The last gear of a robot servo: it turns the output shaft with up to 25.5 N m for half a second, and 6 N m for minutes. Heights are from its underside.
- Driving pinion: 12 teeth, module 1, 20 degrees, shift +0.35, axis 26.5 away, teeth from -0.6 to 6.
- Shaft: a shoulder 15 across at 0, a round seat 13.044 h6 up to 2.8, then 12.4 across with two flats 9.9 apart up to 5.8. The flats have a 0.5 lead on top.
- A fixed bearing flange lies at 6.3 and limits end movement to about 0.3.
- The gear must run true and square to the shaft.
- Greased, indoors; 4,000 a year.

Centre distance and pinion leave 41 teeth of module 1, shifted by -0.35.

The tooth force at peak is 25.5 / 0.0205 = 1,240 N. Over 6 mm of width that means 2,240 MPa on the flanks, and 1,090 at 6 N m. So I use all the width there is, and case-hardened 16MnCr5. The top face then runs against the bearing flange with 0.3 of play.

The hole has two jobs, kept apart. Its lower 2.9 mm is a round seat, ground to 13 H6 after hardening. It centres the gear by a short press, and the underside squares it on the shoulder. Above it, a broached hole 12.6 across with flats 10 apart takes the torque. The flats have 0.1 of play, so they don't fight the seat over the centre. The seat is 0.1 deeper than the shaft's, so the gear lands on the shoulder and not on the step inside.

The part in build123d (millimetres):

```python
"""Output wheel. A round seat underneath, and a two-flat hole above it"""

import math
from build123d import *

def polar(centre, radius, degrees):
    return centre[0] + radius * math.cos(math.radians(degrees)), centre[1] + radius * math.sin(math.radians(degrees))


LEAD_IN = 0.3
MODULE = {1: 0.5, 2: 0.6, 3: 0.8, 4: 1.0}
WHEEL_TEETH = {1: 41, 2: 40, 3: 39, 4: 41}
SHIFT = {1: 0.25, 2: 0.35, 3: 0.35, 4: 0.35}  # the pinion's; its wheel has the same, negative
PRESSURE_ANGLE, BACKLASH = 20, 0.05
WHEEL_W = {1: 2.6, 2: 3, 3: 4, 4: 6}
SPIGOT_D = {1: 6, 2: 8, 3: 10, 4: 13}
OUTPUT_SEAT_L, SEAT_RELIEF = 2.8, 0.1
DRIVE_D = 12.6
DRIVE_FLATS = 10


def hole(at, d, mouth, end, lead=LEAD_IN):
    """The room of a hole along z, with a lead-in at its mouth."""
    way = math.copysign(1, end - mouth)
    with BuildPart() as solid:
        with BuildSketch(Plane((*at, 0), (1, 0, 0), (0, -1, 0))):
            with BuildLine():
                Polyline((0, mouth), (d / 2 + lead, mouth), *([(d / 2, mouth + way * lead)] if lead else []), (d / 2, end), (0, end), close=True)
            make_face()
        revolve(axis=Axis((*at, 0), (0, 0, 1)))
    return solid.part


def tip_d(module, teeth, shift):
    return module * (teeth + 2 + 2 * shift)


def gear_outline(module, teeth, shift):
    """Involute teeth with rounded roots; a tooth points along +x."""
    alpha, pitch = math.radians(PRESSURE_ANGLE), module * teeth / 2
    base, tip, root = pitch * math.cos(alpha), tip_d(module, teeth, shift) / 2, pitch + module * (shift - 1.25)
    start = max(base * 1.001, root + 0.35 * module)
    involute = lambda angle: math.tan(angle) - angle
    thick = module * (math.pi / 2 + 2 * shift * math.tan(alpha)) - BACKLASH
    half = lambda r: math.degrees(thick / (2 * pitch) + involute(alpha) - involute(math.acos(base / r)))
    radii = [start + (tip - start) * t for t in (0, 0.15, 0.4, 0.7, 1)]
    step = 360 / teeth
    with BuildSketch() as outline:
        with BuildLine():
            for k in range(teeth):
                rising, falling = ([polar((0, 0), r, k * step + side * half(r)) for r in radii] for side in (-1, 1))
                Spline(*rising)
                ThreePointArc(rising[-1], polar((0, 0), tip, k * step), falling[-1])
                Spline(*falling)
                ThreePointArc(falling[0], polar((0, 0), root, (k + 0.5) * step), polar((0, 0), start, (k + 1) * step - half(start)))
        make_face()
    return outline.sketch


teeth = gear_outline(MODULE[4], WHEEL_TEETH[4], -SHIFT[4])
seat = hole((0, 0), SPIGOT_D[4], 0, OUTPUT_SEAT_L + SEAT_RELIEF)
with BuildPart() as gear:
    extrude(teeth, WHEEL_W[4], dir=(0, 0, 1))
    with BuildSketch():
        Circle(DRIVE_D / 2)
        Rectangle(DRIVE_D, DRIVE_FLATS, mode=Mode.INTERSECT)
    extrude(amount=WHEEL_W[4], mode=Mode.SUBTRACT)
    add(seat, mode=Mode.SUBTRACT)

result = gear.part
```
